- Passes a levelling motion round a robot's elbow, from one rod to the next, so that the wrist stays level.
- Datum: the elbow shaft's axis and the part's middle plane; x forward, y up.
- It turns on the 50 mm shaft, on two taper roller bearings 90 outside, with their outer faces 48 apart, a seal of 90 x 10 and a cap.
- Front stud: x 268, y 297, facing the + side, shoulder at +37. Rear stud: x -272, y 127, facing the - side, shoulder at -68. Each has a 30 mm shank, 22 long, and an M12 thread in its end.
- The front rod's middle plane is at +66, the rear one's at -97. Each pushes or pulls with up to 8 kN.
- Dusty hall.
- One to a robot, 60 a year.

Three pivots make a triangle, and the two rods pull on opposite sides of it. The part is therefore bent out of its plane as well as stretched, and thickness counts.

I cast it in ductile iron as a plate 40 thick with a window in the middle, where the metal would do little. Near the rear stud the plate is about 96 wide. 8 kN at 97 from the middle plane is 776 N m, and over 25,600 mm³ that gives about 30 MPa.

The hub is 120 across and 70 wide. Both bearing cups press in from outside against a lip left between them, so the pair can be preloaded.

Bosses of 76 bring each stud's seat out to its own plane. The shanks sit in bores of 30, and an M12 screw from the back draws each one in. All bores are cut from the two sides after casting.

CAD program (build123d, mm):

```python
"""Rocker."""

import math
from collections import namedtuple
from build123d import *

X, Y, Z = Vector(1, 0, 0), Vector(0, 1, 0), Vector(0, 0, 1)
SIDES = (1, -1)
Seat = namedtuple("Seat", "at out face steps", defaults=((),))  # a milled face of that diameter with its bores (d, depth)
Holes = namedtuple("Holes", "points out d depth kind", defaults=("clear",))  # kind: clear, sunk (for a countersunk screw of size d), ream, dowel (reamed, blind), tap (through) or blind (tapped)
Taper = namedtuple("Taper", "name bore od width cone cup roller rollers land seal nut_d nut eye shank screw")


def polar(r, angle):
    return (r * math.cos(math.radians(angle)), r * math.sin(math.radians(angle)))


def spot(at, out=Z, along=None):
    """The place at a point whose z looks along out."""
    return Location(Plane(at, x_dir=along or (Y if abs(out.X) > 0.9 else X), z_dir=out))


FRONT_PIN = polar(400, 48)
REAR_PIN = polar(300, 155)
DRAFT = 1.2
STOCK = 4
LEAD_IN = 0.8
CORE_PRINT = 30
P7 = 0.04
PITCH = {3: 0.5, 4: 0.7, 5: 0.8, 6: 1, 8: 1.25, 10: 1.5, 12: 1.75, 16: 2, 20: 2.5}
CLEAR = {3: 3.4, 4: 4.5, 5: 5.5, 6: 6.6, 8: 9, 10: 11, 12: 13.5, 16: 17.5, 20: 22}
CAP_HEAD = {3: (5.5, 2.5), 4: (7, 3), 5: (8.5, 4), 6: (10, 5), 8: (13, 6), 10: (16, 8), 12: (18, 10), 16: (24, 14), 20: (30, 17)}  # ISO 4762: head, key
SUNK_HEAD = 2.24
TAP_RUNOUT, DRILL_POINT = 3, 0.3  # pitches drilled past a blind thread; the point's height in diameters
SMALL = Taper("30206", 30, 62, 17.25, 16, 14, 7.6, 17, land=40, seal=7, nut_d=45, nut=7, eye=27, shank=22, screw=12)
LARGE = Taper("30210", 50, 90, 21.75, 20, 17, 9.6, 20, land=70, seal=10, nut_d=70, nut=11, eye=35, shank=45, screw=20)
EYE_GAP = 2
UPPER_ROD_Z, ROCKER_Z, REAR_ROD_Z = -144, -210, -307  # middle planes, counted from that of the robot's arm; from the part's own, at ROCKER_Z, the rods lie at +66 and -97
CUP_SHOULDER = 10
ROCKER_HALF, ROCKER_HUB, ROCKER_BOSS = 20, 60, 38
ROCKER_OUTLINE = [(0, 0, 70), (150, 140, 0, 700), (*FRONT_PIN, 48), (-90, 212, 0, 900), (*REAR_PIN, 48), (-140, 50, 0, 200)]
ROCKER_WINDOW = [(8, 104, 14), (76, 172, 16), (-84, 130, 14)]


def eye_seats(at, size, half, face):
    """Cup seats from both sides, with a shoulder between them."""
    return [Seat((*at, s * half), Z * s, face, [(size.od - P7, size.seal + 1 + size.width), (size.od - CUP_SHOULDER, half + 1)]) for s in SIDES]


Stud = namedtuple("Stud", "at out size thick screw")  # the bracket's face, its thickness and the screw's length
REAR_STUD = Stud((*REAR_PIN, REAR_ROD_Z + SMALL.eye + EYE_GAP - ROCKER_Z), -Z, SMALL, 86, 70)
FRONT_STUD = Stud((*FRONT_PIN, UPPER_ROD_Z - SMALL.eye - EYE_GAP - ROCKER_Z), Z, SMALL, 55, 40)


def stud_head(stud):
    """How far behind the bracket's face the stud's screw bears."""
    return stud.size.shank + stud.screw - round(1.6 * stud.size.screw)


def stud_seats(stud, face):
    back, head = Vector(stud.at) - stud.out * stud.thick, CAP_HEAD[stud.size.screw][0]
    return [Seat(stud.at, stud.out, face, [(stud.size.bore, stud.size.shank + 1)]), Seat(back, -stud.out, head + 12, [(head + 6, stud.thick - stud_head(stud))])]


def stud_hole(stud):
    return Holes([Vector(stud.at) - stud.out * stud_head(stud)], -stud.out, CLEAR[stud.size.screw], stud_head(stud) - stud.size.shank - 1)


ROCKER_SEATS = [*eye_seats((0, 0), LARGE, LARGE.eye, 2 * ROCKER_HUB + 4), *stud_seats(FRONT_STUD, 82), *stud_seats(REAR_STUD, 82)]
ROCKER_HOLES = [stud_hole(FRONT_STUD), stud_hole(REAR_STUD)]


def outline(marks):
    """A face wrapped anticlockwise round circles (x, y, r) and through rounded corners (x, y, 0, r)."""
    runs = []
    for a, b in zip(marks, [*marks[1:], marks[0]]):
        normal = math.degrees(math.atan2(b[1] - a[1], b[0] - a[0]) - math.acos((a[2] - b[2]) / math.dist(a[:2], b[:2])))
        runs.append([Vector(m[:2]) + Vector(polar(m[2], normal)) for m in (a, b)])
    with BuildSketch() as face:
        with BuildLine():
            for (start, end), (onward, _) in zip(runs, [*runs[1:], runs[0]]):
                Line(start, end)
                if (onward - end).length > 1e-6:
                    TangentArc(end, onward, tangent=end - start)
        make_face()
        for mark in marks:
            if len(mark) == 4:
                fillet(face.vertices().sort_by_distance((*mark[:2], 0))[0], mark[3])
    return face.sketch.face()


def disc(d, at=(0, 0)):
    with BuildSketch() as face:
        with Locations(at):
            Circle(d / 2)
    return face.sketch.face()


def drafted(face, z0, z1, edge=0, parting=0, draft=DRAFT):
    """The face drawn from the parting down to z0 and up to z1, with draft and rounded outer edges."""
    halves = []
    for level in (z0, z1):
        if level != parting:
            with BuildPart() as half:
                extrude(face, abs(level - parting), dir=Z, taper=draft)
                if edge:
                    fillet(half.faces().sort_by(Axis.Z)[-1].edges(), edge)
                if level < parting:
                    mirror(about=Plane.XY, mode=Mode.REPLACE)
            halves.append(half.part)
    with BuildPart() as whole:
        with Locations((0, 0, parting)):
            add(halves)
    return whole.part


def window(face, z0, z1):
    """An opening through a web, which the sand of both halves forms."""
    middle = (z0 + z1) / 2
    return [drafted(face, middle, z1 + 1, parting=z1 + 1, draft=4), drafted(face, z0 - 1, middle, parting=z0 - 1, draft=4)]


def eye_core(at, bore, half, parting=0):
    """A round core through a boss, which leaves stock in its bore."""
    return drafted(disc(bore - 2 * STOCK, at), -half - CORE_PRINT, half + CORE_PRINT, parting=parting)


def revolved(points):
    with BuildPart() as part:
        with BuildSketch(Plane.XZ):
            with BuildLine():
                Polyline(*points, close=True)
            make_face()
        revolve(axis=Axis.Z)
    return part.part


def seat_cutter(seat):
    top = max([seat.face, *(d + 2 * LEAD_IN for d, _ in seat.steps)]) / 2
    points, level = [(0, 3 * STOCK), (top, 3 * STOCK), (top, 0)], 0
    for d, depth in seat.steps:
        points += [(d / 2 + LEAD_IN, level), (d / 2, level - LEAD_IN), (d / 2, -depth)]
        level = -depth
    return revolved(list(dict.fromkeys([*points, (0, level)])))


def hole_cutter(holes):
    r = holes.d / 2
    if holes.kind == "sunk":
        head, r = SUNK_HEAD * r, CLEAR[holes.d] / 2
        return revolved([(0, 1), (head + 1, 1), (r, r - head), (r, -holes.depth - 1), (0, -holes.depth - 1)])
    if holes.kind == "blind":
        core, bottom = r - PITCH[holes.d] / 2, -holes.depth - TAP_RUNOUT * PITCH[holes.d]
        return revolved([(0, 1), (r, 1), (r, -holes.depth), (core, -holes.depth), (core, bottom), (0, bottom - 2 * core * DRILL_POINT)])
    return revolved([(0, 1), (r, 1), (r, -holes.depth - 1), (0, -holes.depth - 1 - holes.d * DRILL_POINT)])


def mill(seats):
    """Cuts faces and bores into the piece that is being built."""
    add([spot(seat.at, seat.out) * seat_cutter(seat) for seat in seats], mode=Mode.SUBTRACT)


def drill(*patterns):
    """Cuts patterns of holes into the piece that is being built."""
    for holes in patterns:
        cutter = hole_cutter(holes)
        with Locations(*[spot(p, holes.out) for p in holes.points]):
            add(cutter, mode=Mode.SUBTRACT)


def rod_cores(size, *xs):
    return [eye_core((x, 0), size.od - CUP_SHOULDER, size.eye) for x in xs]


def rocker_casting():
    with BuildPart() as rocker:
        add(drafted(outline(ROCKER_OUTLINE), -ROCKER_HALF, ROCKER_HALF, 7, draft=2))
        add(window(outline(ROCKER_WINDOW), -ROCKER_HALF, ROCKER_HALF), mode=Mode.SUBTRACT)
        add(drafted(disc(2 * ROCKER_HUB), -LARGE.eye - STOCK, LARGE.eye + STOCK, 6, draft=2))
        add(drafted(disc(2 * ROCKER_BOSS, FRONT_PIN), 0, FRONT_STUD.at[2] + STOCK, draft=2))
        add(drafted(disc(2 * ROCKER_BOSS, REAR_PIN), REAR_STUD.at[2] - STOCK, 0, draft=2))
    return rocker.part


with BuildPart() as rocker:
    add(rocker_casting())
    add(rod_cores(LARGE, 0), mode=Mode.SUBTRACT)
    mill(ROCKER_SEATS)
    drill(*ROCKER_HOLES)

result = rocker.part
```
